- Front door of a bench instrument's tower, 244 wide. It hides the sample rack and lets in cooling air.
- Datum: tower's left side, door's front face, bench.
- It turns on two upright 4 mm pins at x = 8.5, y = 12, in plastic bushes 5.5 across. The lower pin's plate is at z = 10; the lid begins at z = 575.
- Chassis flanges stand behind it at y = 22. To the right, another cover begins at x = 244 but ends at z = 338.
- A magnet at x = 200 holds it shut with 25 N; it is opened by hand.
- Two 40 mm fans draw air behind it, at x = 32 and 212, z = 485.
- An inner liner is carried 8 mm behind its sheet on welded bushes.
- A stay is screwed to its bottom edge at x = 100, y = 11, and stops it at 112°. Its M4 screw is held by a tapped plate, 60 x 14 x 3, welded into the bottom flange.
- Visible surface, laboratory use. 200 a year.

A large, light panel that must stay flat is best a shallow pan. Mine is 1.2 mm DC01, 241 x 560, with 18 mm flanges on all four sides. They stiffen it, hide the edges and carry the pivots. Steel takes the welded bushes, and powder coating after welding covers the marks.

The outline leaves 1.5 mm at each side and 4 under the lid. The flanges end 4 mm before the chassis.

Holes of 5.5 mm, +0.1/0, in the top and bottom flanges take the bushes without a squeeze, and are masked from the powder. Holes of 5.4 would grip too hard: squeezed by 0.1, a bush's 4.05 bore closes to about 3.95 and pinches the 4 mm pin, and powder in the hole closes it further. The bushes need no grip, as their flanges keep them in place. A 4.5 mm hole in the bottom flange clears the end of the stay's screw, which the welded plate holds. That plate is a separate piece, like the welded bushes, so the model leaves it out.

The pull tab is 100 high and stands out 18.5 on the right, above the lower cover. At its tip, 252 from the pins, 25 x 191.5 / 252 = 19 N opens the magnet.

In front of each fan is a group of upright slots, 5 wide. Each group has about 1500 mm² open, more than the 1075 mm² of a 37 mm fan mouth.

The model, in CadQuery:

```python
"""Door."""

import cadquery as cq

CLEAR = {3: 3.4, 4: 4.5, 5: 5.5}
TOWER = 244
SKIN = 1.2
COVER_LOW = 10.75
DOOR_TOP = 571
DOOR_X, DOOR_DEEP = (1.5, TOWER - 1.5), 18
TAB_Z, TAB_TIP = (453, 553), 261
PIVOT = (8.5, 12)
STAY_PIVOT = (100, 11, COVER_LOW)
CORNER_GAP = 0.5
VENT_W, VENT_PITCH, VENT_BRIDGE, VENT_HALF = 5, 10.5, 5, (53, 43, 33, 23, 12.5)
DOOR_VENT_X = 11.5
DOOR_VENT_Z = 496


def block(x, y, z):
    return cq.Workplane(origin=(x[0], y[0], z[0])).box(x[1] - x[0], y[1] - y[0], z[1] - z[0], centered=False)


def front_pan(x, z, deep):
    """A front cover: its face at y = 0 and four flanges of this depth, closed at the corners."""
    bend, tuck = 2 * SKIN, SKIN + CORNER_GAP
    x_in, z_in = (x[0] + SKIN, x[1] - SKIN), (z[0] + SKIN, z[1] - SKIN)
    x_flat, z_flat = (x[0] + bend, x[1] - bend), (z[0] + bend, z[1] - bend)
    x_tuck = (x[0] + tuck, x[1] - tuck)

    upright = (
        block(x, (0, deep), z_flat).edges("|Z and <Y").fillet(2 * SKIN)
        .cut(block(x_in, (SKIN, deep), z_flat).edges("|Z and <Y").fillet(SKIN))
    )
    level = (
        block(x_flat, (0, deep), z).edges("|X and <Y").fillet(2 * SKIN)
        .cut(block(x_flat, (SKIN, deep), z_in).edges("|X and <Y").fillet(SKIN))
    )
    return (
        upright.union(level)
        .union(block((x[0], x_in[0]), (bend, deep), z))
        .union(block((x_in[1], x[1]), (bend, deep), z))
        .union(block(x_tuck, (bend, deep), (z[0], z_in[0])))
        .union(block(x_tuck, (bend, deep), (z_in[1], z[1])))
    )


door = front_pan(DOOR_X, (COVER_LOW, DOOR_TOP), DOOR_DEEP)

# pull tab
tab = (
    cq.Workplane(origin=(0, 0, TAB_Z[0]))
    .moveTo(DOOR_X[1], 10)
    .lineTo(DOOR_X[1], DOOR_DEEP)
    .tangentArcPoint((SKIN, SKIN))
    .lineTo(TAB_TIP, DOOR_DEEP + SKIN)
    .lineTo(TAB_TIP, DOOR_DEEP + 2 * SKIN)
    .lineTo(DOOR_X[1] + SKIN, DOOR_DEEP + 2 * SKIN)
    .tangentArcPoint((-2 * SKIN, -2 * SKIN))
    .lineTo(DOOR_X[1] - SKIN, 10)
    .close()
    .extrude(TAB_Z[1] - TAB_Z[0])
    .edges("|Y and >X")
    .fillet(8)
)
door = door.union(tab)

# two triangular groups of upright slots; the short last column has no bridge
for k, half in enumerate(VENT_HALF):
    x = DOOR_VENT_X + k * VENT_PITCH
    if half == VENT_HALF[-1]:
        length, steps = 2 * half, (0,)
    else:
        length, step = half - VENT_BRIDGE / 2, (half + VENT_BRIDGE / 2) / 2
        steps = (-step, step)
    slots = (
        cq.Workplane("XZ")
        .pushPoints([(at, DOOR_VENT_Z + s) for at in (x, TOWER - x) for s in steps])
        .slot2D(length, VENT_W, 90)
        .extrude(2, both=True)
    )
    door = door.cut(slots)

# +0.1/0 and masked from the powder, so that the bushes aren't squeezed
door = door.cut(cq.Workplane(origin=(*PIVOT, 0)).circle(5.5 / 2).extrude(DOOR_TOP + 9))
door = door.cut(cq.Workplane(origin=STAY_PIVOT).circle(CLEAR[4] / 2).extrude(9, both=True))

result = door
```
